Two sheet-metal doors close the front of a steel stand, and each machine uses six of these small parts, four as door pivots and two as door stops, which makes 72 a year. As a pivot it sits on the inner side face of the left or right post and holds a vertical pivot screw 13 mm from that face and 10 mm behind the stand's front; the screw's M5 thread is 4.5 mm long, the upper pivots lie against the underside of the top rail, and a lower one bears the door's 35 N. As a stop it hangs from the same rail, where the closed door's top edge is 6.6 mm below the rail and its back is 20 mm behind the stand's front.

One shape has to work on both posts, at top and bottom, and as a stop. I make it a plain rectangle of 26 x 20 x 5 mm, laser-cut from S235 so that it welds to the stand.

The M5 hole is in the middle. It is 13 mm from either end, so the same piece fits the left and the right post, and 10 mm from the long edges, so its front edge is flush with the stand.

At 5 mm thick it takes the whole 4.5 mm thread, and the screw ends short of the rail above. The door bends it at the post by 35 x 13 / 83 = 5.5 MPa, which is negligible.

Stood upright under the rail, it reaches down 20 mm and overlaps the door's edge by 13.4 mm; there the hole is unused. The thread is tapped right through before welding. Afterwards the rail closes the upper pivots' holes, and even a bottoming tap, with a lead of about 1.6 mm, would leave only 3.4 mm of full thread for the screw's 4.5 mm. A short M5 screw stays in each pivot's hole during welding to keep out spatter, and must still turn freely when the lug has cooled.

CAD program (FreeCAD, mm):

```python
"""Stand lug. Tapped M5 at its origin; front is its reach toward the door's face."""

import FreeCAD as App
import Part
from FreeCAD import Vector

LUG_T = 5
PIVOT_IN = 10
DOOR_GAP = 3

front = PIVOT_IN

lug = Part.makeBox(2 * (PIVOT_IN + DOOR_GAP), front + 10, LUG_T, Vector(-PIVOT_IN - DOOR_GAP, -front, 0))
lug = lug.cut(Part.makeCylinder(5 / 2, LUG_T))

result = lug
Part.show(result)
```
